One rail on each side ties an exoskeleton's hip drive to the crossbar behind the pelvis, and sets how deep the pelvis sits.

- Datum: distances to the rear of the hip axis at the shallowest setting, and heights from the rail's middle.
- Outboard neighbour: the hip's side arm, with a groove 44.15 mm high in which the rail slides. The arm has a Ø6 locating pin at 135 mm and M6 clamp screws at 88 and 116 mm, 13 mm above and below the middle. The arm covers the rail as far back as 182 mm.
- Inboard neighbour: the end of a crossbar, 16 mm thick and 44 mm high, centred at 161 mm. It has two M8 threads at ±11 mm.
- Adjustment: 30 mm to the rear, in 10 mm steps.
- Load: 100 N m about the hip axis, either way.
- 100 a year; left and right should be the same piece.

The torque has to pass from a sliding joint into the end of a bar. I mill the rail from 14 mm of 6061-T6, 132 mm long and 44 mm high to fill the arm's groove. It is symmetrical about its middle, so one piece fits both sides.

A groove 3 mm deep and 16.1 mm wide takes the crossbar's end. Its walls carry the hip's torque, and the two M8 screws mainly hold the joint shut. Their heads are countersunk flush, because the side arm slides over them.

Four 6.1 mm holes at 10 mm pitch give the settings. Two slots, 64.6 mm long and 6.6 mm wide, let both pairs of clamp screws follow over the full 30 mm. At the section through the slots and a hole, 100 N m gives 33 MPa. The weakest section is in the groove, across the two countersinks, with 48 MPa at most, which 6061-T6 carries easily.

The model, in CadQuery:

```python
"""Pelvis rail."""

import cadquery as cq

INDEX_D = 6.1
INDEX_PITCH = 10
CLAMP_X = 13
SLOT_W = 6.6
RAIL_H = 44
RAIL_T = 14
RAIL_BACK = (50, 182)
PELVIS_KNOB = 135
PELVIS_CLAMPS, PELVIS_STEPS = (88, 116), 4
CROSSBAR_T = 16
CROSSBAR_GROOVE = 3
CROSSBAR_BOLT = 11
SHEET_T = 3.04
LUMBAR_BACK = 172
CLEAR = {3: 3.4, 4: 4.5, 5: 5.5, 6: 6.6, 8: 9}
CROSSBAR_BACK = LUMBAR_BACK - SHEET_T - CROSSBAR_T / 2


def span(pair):
    return pair[1] - pair[0]


def middle(pair):
    return (pair[0] + pair[1]) / 2


RAIL_BOLTS, SUNK_D = [(CROSSBAR_BACK, way * CROSSBAR_BOLT) for way in (-1, 1)], 18.4


def make_pelvis_rail():
    travel = INDEX_PITCH * (PELVIS_STEPS - 1)
    groove = cq.Workplane("XY", origin=(CROSSBAR_BACK, 0, -RAIL_T)).box(
        CROSSBAR_T + 0.1, 2 * RAIL_H, CROSSBAR_GROOVE, centered=(True, True, False)
    )
    return (
        cq.Workplane("XY", origin=(middle(RAIL_BACK), 0, -RAIL_T))
        .box(span(RAIL_BACK), RAIL_H, RAIL_T, centered=(True, True, False))
        .edges("|Z")
        .fillet(3)
        .cut(groove)
        .faces(">Z")
        .workplane(origin=(0, 0, 0))
        .pushPoints([(PELVIS_KNOB - INDEX_PITCH * k, 0) for k in range(PELVIS_STEPS)])
        .hole(INDEX_D)
        .pushPoints([(middle(PELVIS_CLAMPS) - travel / 2, y) for y in (-CLAMP_X, CLAMP_X)])
        .slot2D(span(PELVIS_CLAMPS) + travel + SLOT_W, SLOT_W)
        .cutThruAll()
        .pushPoints(RAIL_BOLTS)
        .cskHole(CLEAR[8], SUNK_D, 90)
    )


result = make_pelvis_rail()
```
